Design a blade for a two-bladed folding propeller that turns anticlockwise seen from above, where the pair must lift 17 N at 3,200 rpm and 35 N at 4,600 rpm. It swings on an 8 mm post 21 mm from the rotor's axis, between 16 mm washers that leave 4.4 mm for its root, with a light wave spring above the upper one to take up the play, and the next rotor's axis is 622 mm away with a propeller of the same size. It flies in rain and gets knocked in handling, and 800 are needed a year.

A large disc hovers on the least power, so the blade reaches 246 mm from its pivot. The propeller is then 534 mm across and leaves 88 mm to its neighbour.

At 800 a year a mould pays, and it repeats the twisted shape. Glass-filled PA6 gives stiffness with some toughness for knocks. The chord falls from 48 mm near the root to 21 at the tip, and the thickness from 4.2 to 1.8 mm, which keeps mass inboard. The trailing edge stays 0.9 mm thick so that the filled nylon can reach it.

The root is 17 mm across and 4.4 thick, with an 8.25 mm bore that turns freely on the post. A blade of roughly 28 g centred 120 mm out pulls 0.8 kN at full speed; over the 38 mm² beside the bore that is 21 MPa. A flat behind the root takes the gate, away from the aerofoil. Blades are weighed and paired within 0.05 g.

The part in CadQuery (millimetres):

```python
"""Anticlockwise blade. The origin is on the pivot's axis, halfway up the root; x runs out to the tip, and z is up."""

import cadquery as cq

PROP_R = 267
PIVOT_X = 21
PIVOT_D = 8
BLADE_ROOT_D, BLADE_ROOT_T, BLADE_EDGE = 17, 4.4, 0.9
BLADE_ROWS = [(7, (8, 0), (-8, 0), 4, 0), (11, (8.3, 0), (-11, 0), 4.2, 0), (19, (9.2, 0.9), (-28, -3.6), 4.2, 1), (32, (10, 2), (-37, -6.5), 4.2, 2.2), (PROP_R - PIVOT_X, (4, 5), (-17, 3), 1.8, 1)]
AEROFOIL = [(1, 0), (0.7, 0.6), (0.4, 0.97), (0.18, 0.93), (0.05, 0.55)]  # chord and thickness, as shares


def mean_line(row, c):
    """The point (y, z) of a section at a share c of its chord."""
    _, (y0, z0), (y1, z1), _, camber = row
    return y0 + (y1 - y0) * c, z0 + (z1 - z0) * c + 4 * camber * c * (1 - c)


def blade_section(row, hand):
    x, (y0, z0), _, thick, _ = row
    side = lambda way: [(hand * y, z + way * (BLADE_EDGE * min(1, 0.5 + 5 * c) + t * (thick - BLADE_EDGE)) / 2) for c, t in AEROFOIL for y, z in [mean_line(row, c)]]
    points = side(1) + [(hand * y0, z0)] + side(-1)[::-1]
    return cq.Workplane("YZ", origin=(x, 0, 0)).spline(points).close().val()


hand = 1

r, t = BLADE_ROOT_D / 2, BLADE_ROOT_T / 2
blade = cq.Workplane(obj=cq.Solid.makeLoft([blade_section(row, hand) for row in BLADE_ROWS], True))
root = (
    cq.Workplane("XY")
    .circle(r)
    .extrude(t, both=True)
    .union(cq.Workplane("XY").box(r + 2, BLADE_ROOT_D, BLADE_ROOT_T, centered=(False, True, True)))
)
pivot_hole = cq.Workplane("XY").circle((PIVOT_D + 0.25) / 2).extrude(t, both=True)
land = cq.Workplane("XY", origin=(-r - 0.8, 0, 0)).box(2, r, BLADE_ROOT_T)  # land for the gate

result = blade.union(root).cut(pivot_hole).cut(land)
```
